In a rising-clamp terminal, turning a screw lifts this part, which presses a 2.5 mm² wire up against a fixed blade. Heights are above the circuit board, distances from the screw's axis, in mm.
- Blade: 2 wide, heights 8.9 to 9.9, running through the part from 2.5 on the wire's side.
- Screw: M2.5 x 0.45. Its tip turns on top of the blade.
- Wire: enters over a sill at height 5.25. The clamp must open 3.6 and close fully, and no wire may slip beneath it when it is raised.
- Pocket: 4.4 x 5.4 at the board, narrowing to 4.1 x 5.1 at height 15.5. On the wire's side a slot 2.8 wide reaches out to 3.75.
- Torque is 0.4 N m. That gives about 800 N on the wire, or 1300 N with a slippery thread.
- Each relay has 26, so 520,000 a year.

Half a million a year calls for a part stamped and folded from strip. The band wraps round a throat 2.6 mm wide. In a pocket that narrows to 4.1 mm, this leaves room for 0.7 mm walls and a little clearance.

With 1300 N spread over the floor, bending reaches 1300 x 2.6 / 12 / (5 x 0.7² / 6) = 690 N/mm². Soft DC01 would yield, so the cage is case hardened after tapping, then nickel plated.

One layer of roof would hold only 0.7 / 0.45 = 1.6 turns of thread. The band's ends therefore lap, and the screw passes through both. The lower end stops short of the far wall and leaves its thread open on one side, so about 2.8 turns engage.

Inside, the height is 4.85 mm: 3.6 for the wire, 1 for the blade and 0.25 for run-out. An apron hangs 3.4 mm below the floor's top. With the cage fully raised it leaves a gap of about 0.25 mm over the sill, too small for a wire.

CAD program (FreeCAD, mm):

```python
"""Cage."""

import FreeCAD as App
import Part
from FreeCAD import Vector

PITCH = {"narrow": 5, "wide": 7.5}
SILL = 5.3
THROAT_W, OPENING = {"narrow": 2.6, "wide": 4.4}, 3.6
CAGE_L, CAGE_T, CAGE_R = 5, {"narrow": 0.7, "wide": 1}, {"narrow": 0.35, "wide": 0.5}  # for 1300 N on the wire
CORNER, LAP_GAP = {"narrow": 0, "wide": 0.1}, 0.02  # the blade meets the cage's round corners this much early
APRON = 3.4  # shuts the mouth under a risen cage
BLADE_T = 1
BLADE_Z = SILL + OPENING
BLADE_TOP, RUN_OUT = BLADE_Z + BLADE_T, 0.25  # an open cage can sink this much further
ROOF = {kind: BLADE_TOP + RUN_OUT + CORNER[kind] for kind in PITCH}
ROOF_TOP = {kind: ROOF[kind] + 2 * CAGE_T[kind] + LAP_GAP for kind in PITCH}
THREAD = 2.5


def strip(points, t, r):
    """Section of a bent strip along its middle line."""
    # every bend is square and turns the same way
    sides = []
    for radius in (r, r + t):
        inward = r + t / 2 - radius
        edges = []
        start = points[0] + (points[2] - points[1]).normalize() * inward
        first = start
        for before, corner, after in zip(points, points[1:], points[2:]):
            u, v = (corner - before).normalize(), (after - corner).normalize()
            centre = corner + (v - u) * (r + t / 2)
            a, b = centre - v * radius, centre + u * radius
            middle = centre + (u - v).normalize() * radius
            edges += [Part.LineSegment(start, a).toShape(), Part.Arc(a, middle, b).toShape()]
            start = b
        last = points[-1] - u * inward
        edges.append(Part.LineSegment(start, last).toShape())
        sides.append((edges, first, last))
    (inner, inner_first, inner_last), (outer, outer_first, outer_last) = sides
    end = Part.LineSegment(inner_last, outer_last).toShape()
    beginning = Part.LineSegment(outer_first, inner_first).toShape()
    return Part.Face(Part.Wire(inner + [end] + outer[::-1] + [beginning]))


def apron_face(kind):
    """From a cage's middle to the front of its apron."""
    return CAGE_L / 2 + CAGE_R[kind] + CAGE_T[kind]


def cage_lines(kind):
    """Middle lines of a cage's band (x, z), whose ends lap to form the roof, and of its apron (y, z)."""
    t, inside = CAGE_T[kind], THROAT_W[kind] / 2
    side, floor, under, over = inside + t / 2, SILL - CORNER[kind] - t / 2, ROOF[kind] + t / 2, ROOF_TOP[kind] - t / 2
    return ([(inside - CAGE_R[kind], under), (-side, under), (-side, floor), (side, floor), (side, over), (-inside - t, over)],
            [(0, floor), (-apron_face(kind) + t / 2, floor), (-apron_face(kind) + t / 2, SILL - APRON)])


kind = "narrow"

(band, apron), t, r = cage_lines(kind), CAGE_T[kind], CAGE_R[kind]
apron_w = THROAT_W[kind] - 2 * r
cage = strip([Vector(x, -CAGE_L / 2, z) for x, z in band], t, r).extrude(Vector(0, CAGE_L, 0))
cage = cage.fuse(strip([Vector(-apron_w / 2, y, z) for y, z in apron], t, r).extrude(Vector(apron_w, 0, 0)))
cage = cage.removeSplitter()
cage = cage.cut(Part.makeCylinder(THREAD / 2, ROOF_TOP[kind] - BLADE_Z, Vector(0, 0, BLADE_Z)))

result = cage.removeSplitter()
Part.show(result)
```
